- Main member of a carton gripper's frame. Two lie parallel, and one part number should serve both.
- Datum: the middle of the beam's top face, y along it.
- Posts of 45 x 40 mm stand on top at y = ±130 and carry the whole gripper.
- End plates close the frame at y = ±370. They carry guides and jaws: about 640 N down on each beam end in a hard lift.
- On one beam, a cylinder's mounting plate sits on the inner side at y = 0 and pushes sideways with 1,800 N. The end plates take half each.
- That cylinder passes under the beam, 41.5 mm below the top face.
- A thin valve plate rests on top at y = -350 and -215.
- The gripper's mass counts against the robot's payload.
- Volume: 1,200 a year.

A solid aluminium bar does this without welding: sawn to 740 mm and drilled in a jig. A hollow section would be lighter but has no metal for the end threads.

The cylinder below limits the height, so the bar is 40 mm high, with 1.5 mm to spare, and 45 mm wide like the posts. In a lift, 640 N at 240 mm gives about 21 MPa at the post holes. The sideways push gives 900 N x 348 mm, about 27 MPa at the side threads. The ends sag by 0.2 to 0.5 mm, depending on how stiffly the posts hold the beam.

Each post is held by two 9 mm holes right through the beam, so its screws come up from below. Each end has two M8 threads, 22 mm apart. Two M6 threads on top take the valve plate, and two M8 threads at mid-side take the cylinder's mount. On the second beam the side threads stay empty, which is cheaper than a second part.

The part in build123d (millimetres):

```python
"""Long beam, drawn along z from its end at the brief's y = 370, so z = 370 - y. Its top looks toward +y, the side with the cylinder's threads toward +x."""

import math
from collections import namedtuple
from build123d import *

LEAD_IN = 0.8
RING_LEAD = 30  # degrees from the axis
PITCH = {3: 0.5, 4: 0.7, 5: 0.8, 6: 1, 8: 1.25, 10: 1.5, 12: 1.75, 14: 2, 16: 2, 20: 2.5, 24: 3}
CLEAR = {3: 3.4, 4: 4.5, 5: 5.5, 6: 6.6, 8: 9, 10: 11, 12: 13.5, 14: 15.5, 16: 17.5, 20: 22, 24: 26}
ORIGIN = [(0, 0)]
SIDE = {1: "+Y", -1: "-Y"}
TURN = {"+Z": (0, 0, 0), "-Z": (180, 0, 0), "+Y": (-90, 0, 0), "-Y": (90, 0, 0), "+X": (0, 90, 0), "-X": (0, -90, 0)}
UP = (Align.CENTER, Align.CENTER, Align.MIN)


def on(side, level, points=ORIGIN):
    """Places on the face that looks toward side, with z out of it. Points give the other two coordinates."""
    k = "XYZ".index(side[1])
    return [Location((*p[:k], level, *p[k:]), TURN[side]) for p in points]


def outline(points, plane=Plane.XY):
    """A sketch through corners (x, y) or (x, y, radius)."""
    corners = [p[:2] for p in points]
    clockwise = sum(a[0] * b[1] - a[1] * b[0] for a, b in zip(corners, corners[1:] + corners[:1])) < 0
    with BuildSketch(plane) as sketch:
        Polygon(*(corners[::-1] if clockwise else corners), align=None)
        for x, y, radius in (p for p in points if len(p) == 3):
            fillet(sketch.vertices().sort_by_distance((x, y, 0))[0], radius)
    return sketch.sketch


def turned(profile):
    """A half section (radius, z) revolved about z."""
    with BuildPart() as part:
        revolve(outline(profile, Plane.XZ), Axis.Z)
    return part.part


Cut = namedtuple("Cut", "kind side level points d depth rough lean", defaults=[0, 0])


def places_of(cut):
    return [Rot(0, -cut.lean, 0) * place for place in on(cut.side, cut.level, cut.points)]


def cut_profile(cut):
    r, deep = cut.d / 2, cut.depth
    if cut.kind in ("face", "back"):
        return [(0, 0), (r, 0), (r, deep), (0, deep)]
    if cut.kind == "clamp":
        return [(0, -deep), (r, -deep), (r, deep), (0, deep)]
    if cut.kind == "lead":
        return [(0, 0), (r + deep * math.tan(math.radians(RING_LEAD)), 0), (r, -deep), (0, -deep)]
    if cut.kind in ("seat", "line"):
        return [(0, 0), (r + LEAD_IN, 0), (r, -LEAD_IN), (r, -deep), (0, -deep)]
    if cut.kind == "spigot":
        return [(r - LEAD_IN, 0), (cut.rough / 2, 0), (cut.rough / 2, -deep), (r, -deep), (r, -LEAD_IN)]
    if cut.kind == "sink":
        head, hole = 1.12 * cut.d + 0.05, CLEAR[cut.d] / 2
        return [(0, 0), (head, 0), (hole, hole - head), (hole, -deep), (0, -deep)]
    if cut.kind in ("blind", "dowel"):
        return [(0, 0), (r, 0), (r, -deep - 0.5), (0, -deep - 0.5 - 0.6 * r)]
    if cut.kind == "tap":
        core, floor = r - PITCH[cut.d] / 2, deep + 2 * PITCH[cut.d]
        return [(0, 0), (r, 0), (r, -deep), (core, -deep), (core, -floor), (0, -floor)]
    return [(0, 0), (r, 0), (r, -deep), (0, -deep)]


def machine(cuts):
    """Takes the features out of the part that is being built."""
    tools = [turned(cut_profile(cut)) for cut in cuts]
    add([place * tool for cut, tool in zip(cuts, tools) for place in places_of(cut)], mode=Mode.SUBTRACT)


Bar = namedtuple("Bar", "width height length holes")
POST_X = 167
POST_Y = 130
BEAM_TOP = -203
BEAM_HALF = 370
BAR_W = 45
BAR_H = 40
POST_SCREWS = [(i * POST_X + k * 11, j * POST_Y) for i in SIDE for j in SIDE for k in SIDE]
VALVE_PLATE_SCREWS = [(i * POST_X, y) for i in SIDE for y in (-350, -215)]
MOUNT_SCREWS = [(k * 22, BEAM_TOP - BAR_H / 2) for k in SIDE]


def end_taps(length, points=((-11, 0), (11, 0))):
    return [Cut("tap", "+Z", length, points, 8, 20), Cut("tap", "-Z", 0, points, 8, 20)]


LONG_BEAM = Bar(BAR_W, BAR_H, 2 * BEAM_HALF,
                [*end_taps(2 * BEAM_HALF), Cut("drill", "+Y", BAR_H / 2, [(x - POST_X, BEAM_HALF - y) for x, y in POST_SCREWS[:4]], CLEAR[8], BAR_H),
                 Cut("tap", "+Y", BAR_H / 2, [(0, BEAM_HALF - y) for x, y in VALVE_PLATE_SCREWS[:2]], 6, 14), Cut("tap", "+X", BAR_W / 2, [(0, BEAM_HALF - y) for y, z in MOUNT_SCREWS], 8, 20)])
bar = LONG_BEAM

with BuildPart() as part:
    Box(bar.width, bar.height, bar.length, align=UP)
    machine(bar.holes)

result = part.part
```
